The saddle joins a robot's table to its rails and drive screw, under a slotted deck. Its datum is the centre of the plane on top of the rail carriages; x runs along the travel.

- Four carriages at x ±38, y ±70, each with M4 threads on a 26 mm square.
- A nut bracket 50 mm wide, centred at x -16. Its top is 9 mm above the datum, with M4 threads on a 16 x 38 mm rectangle.
- The saddle passes over a fixed bearing block 52 mm wide that rises 7 mm above the datum.
- Two upright plates, 4 mm thick and 140 mm long, carry the table. Their inner faces are at y ±100 and their lower edges 3 mm above the datum. Each has four holes at 40 mm pitch, 6.5 mm above its edge.
- Fixed walls stand at y ±105.
- Load: 150 N down and 500 N along the travel.
- Table height must not depend on screw clearance. Build rate: 25 a year.

Everything here refers to the carriage plane, so the carriage seats and the groove are milled in one set-up. The plate is aluminium 6061-T6, 140 x 200 mm and 16 mm thick.

A groove 54 mm wide and 9 mm deep runs the full length underneath. It clears the fixed bearing block by 1 mm at each side and 2 mm above. Its ceiling is also the seat for the nut bracket, and 7 mm of plate remains there.

Along each side runs a ledge 4 mm wide and 3 mm high. The upright plates stand on these ledges, so the 150 N passes edge to face. The M4 side screws hold the plates against the saddle and do not set their height. The ledges end at y ±104, 1 mm short of the fixed walls.

Sixteen counterbored M4 holes serve the carriages, with the heads below the top face.

The part in build123d (millimetres):

```python
"""Saddle."""

from build123d import *

UP = (0, 0, 1)
CUT = Mode.SUBTRACT


def pair(half, middle=0):
    return (middle - half, middle + half)


def grid(xs, ys, zs):
    """All points whose coordinates are these numbers or lists of numbers."""
    xs, ys, zs = (v if isinstance(v, (tuple, list)) else (v,) for v in (xs, ys, zs))
    return [(x, y, z) for x in xs for y in ys for z in zs]


def row(count, pitch, middle=0):
    return [middle + (k - (count - 1) / 2) * pitch for k in range(count)]


PITCH = {3: 0.5, 4: 0.7, 5: 0.8, 6: 1, 10: 1.5}
CLEARANCE = {3: 3.4, 4: 4.5, 5: 5.5, 6: 6.6}
COUNTERBORE = {3: 6.5, 4: 8, 5: 10, 6: 11}
CAP_HEAD = {3: 5.5, 4: 7, 5: 8.5, 6: 10}
SINK = {m: m + 0.5 for m in CAP_HEAD}  # depth of a counterbore
POINT = 0.3  # height of a 118 degree drill point, in diameters
BLOCK_PITCH = 26
GROOVE_W, GROOVE_H, CARRIER_T = 54, 9, 16
BRACKET_AT = -16
BRACKET_SCREWS = grid(pair(8), pair(19), 0)
Y_RAIL_Y = 70
Y_BLOCK_X = 38
SADDLE_L = 140
RISER_T = 4
RISER_SCREW_Y = row(4, 40)
RISER_SCREW_IN = 6.5
SADDLE_LEDGE = 3
TABLE_W = 200


def facing(way, points):
    """Places at the points, each with its z pointing that way."""
    return [Location(Plane(p, z_dir=way)) for p in points]


def turned(profile):
    """A solid about z from its (radius, z) outline."""
    return Solid.revolve(Face(Wire.make_polygon([(r, 0, z) for r, z in profile])), 360, Axis.Z)


def rounded(xs, ys, radius=0):
    """A rectangle between two x and two y."""
    with BuildSketch() as shape:
        with Locations((sum(xs) / 2, sum(ys) / 2)):
            Rectangle(abs(xs[1] - xs[0]), abs(ys[1] - ys[0]))
        if radius:
            fillet(shape.vertices(), radius)
    return shape.sketch


def slab(xs, ys, zs, radius=0, mode=Mode.ADD):
    """Extrudes that rectangle between two z."""
    extrude(Plane.XY.offset(min(zs)) * rounded(xs, ys, radius), amount=abs(zs[1] - zs[0]), dir=UP, mode=mode)


def bosses(way, points, profile, mode=Mode.ADD):
    with Locations(*facing(way, points)):
        add(turned(profile), mode=mode)


def holes(way, points, *steps):
    """Sinks a hole of (diameter, depth) steps at each point of a face that looks that way."""
    outline = [(d / 2, -depth) for d, depth in steps]
    bosses(way, points, [(0, 0), *outline] + ([(0, outline[-1][1])] if outline[-1][0] else []), CUT)


def drilled(way, points, d, depth):
    holes(way, points, (d, 0), (d, depth))


def tapped(way, points, m, depth):
    """A blind thread; its core hole runs three pitches deeper."""
    core, end = m - PITCH[m], depth + 3 * PITCH[m]
    holes(way, points, (m, 0), (m, depth), (core, depth), (core, end), (0, end + POINT * core))


def counterbored(way, points, m, depth):
    holes(way, points, (COUNTERBORE[m], 0), (COUNTERBORE[m], SINK[m]), (CLEARANCE[m], SINK[m]), (CLEARANCE[m], depth))


def block_screws(block_x, rail_y):
    return [(x + dx, y + dy, CARRIER_T) for x, y, _ in grid(pair(block_x), pair(rail_y), 0) for dx, dy, _ in grid(pair(BLOCK_PITCH / 2), pair(BLOCK_PITCH / 2), 0)]


CARRIER_BRACKET_SCREWS = [(BRACKET_AT + x, y, CARRIER_T) for x, y, _ in BRACKET_SCREWS]


def carrier(length, width, block_x, rail_y):
    """The plate on four rail carriages; its groove clears the screw's fixed bearing block."""
    with BuildPart() as plate:
        slab(pair(length / 2), pair(width / 2), (0, CARRIER_T))
        slab(pair(length / 2), pair(GROOVE_W / 2), (0, GROOVE_H), mode=CUT)
        counterbored(UP, block_screws(block_x, rail_y), 4, CARRIER_T)
        drilled(UP, CARRIER_BRACKET_SCREWS, CLEARANCE[4], CARRIER_T)
    return plate.part


with BuildPart() as saddle:
    add(carrier(SADDLE_L, TABLE_W, Y_BLOCK_X, Y_RAIL_Y))
    for side in (-1, 1):
        slab(pair(SADDLE_L / 2), (side * TABLE_W / 2, side * (TABLE_W / 2 + RISER_T)), (0, SADDLE_LEDGE))
        tapped((0, side, 0), grid(RISER_SCREW_Y, side * TABLE_W / 2, SADDLE_LEDGE + RISER_SCREW_IN), 4, 10)

result = saddle.part
```
